Two of these close the top and bottom of a small camera case, so 4,000 a year. Work from the panel's own centre: x across, y front to back.

- Front and back panels: 2 thick, inner faces at y ±10. Each has two slots for you, 4.3 wide and 2.3 high, centred on x ±6.5. Those slots are all that holds the part once the case is screwed together.
- Four round posts, 3.2 in diameter, join those panels. Two lie in your plane, at x ±13.
- Inside are a microphone, which must hear the room, and two circuit boards that give off about 2 W.
- On the bottom one, a screw head sits 0.5 below the outer face, so nothing may project there.

The part carries no load beyond handling. It is white, in plain view, and used in dry rooms.

Slots in the neighbours suggest a flat panel with tabs, trapped when the case closes. White 2 mm acrylic is cut by laser in one step and needs no paint, mould or screws. The sheet fits the 2.3 slot even when it is 0.2 over gauge.

The body is 20 deep, to fill the gap between front and back. It is 22 wide, because the posts leave 22.8 between them. Four tabs, each 4 wide and 2 long, end flush with the outer faces of the front and back panels.

Nine holes of 1.5 mm let sound reach the microphone and air pass the boards: one in the middle and eight on a circle of 6.3 radius. With the same holes at top and bottom, warm air can rise through the case. The panel is the same either way up and either way round, so it can't be fitted wrongly.

The model, in FreeCAD:

```python
"""Case end. Top and bottom; the holes pass sound to the microphone and air to the board."""

import math

import FreeCAD as App
import Part
from FreeCAD import Vector

CASE_D = 24
PANEL = 2
CASE_IN = CASE_D - 2 * PANEL
LID_W = 22
LID_TAB = 4
LID_TAB_X = 6.5
VENT_R = 6.3
VENT_HOLE = 1.5

panel = Part.makeBox(LID_W, CASE_IN, PANEL, Vector(-LID_W / 2, -CASE_IN / 2, 0))
tabs = [
    Part.makeBox(LID_TAB, CASE_D, PANEL, Vector(x - LID_TAB / 2, -CASE_D / 2, 0))
    for x in (-LID_TAB_X, LID_TAB_X)
]
panel = panel.multiFuse(tabs).removeSplitter()

holes = [Part.makeCylinder(VENT_HOLE / 2, PANEL + 2, Vector(0, 0, -1))]
for i in range(8):
    a = math.radians(i * 360 / 8)
    holes.append(
        Part.makeCylinder(
            VENT_HOLE / 2,
            PANEL + 2,
            Vector(VENT_R * math.cos(a), VENT_R * math.sin(a), -1),
        )
    )
panel = panel.cut(holes)

result = panel
Part.show(result)
```
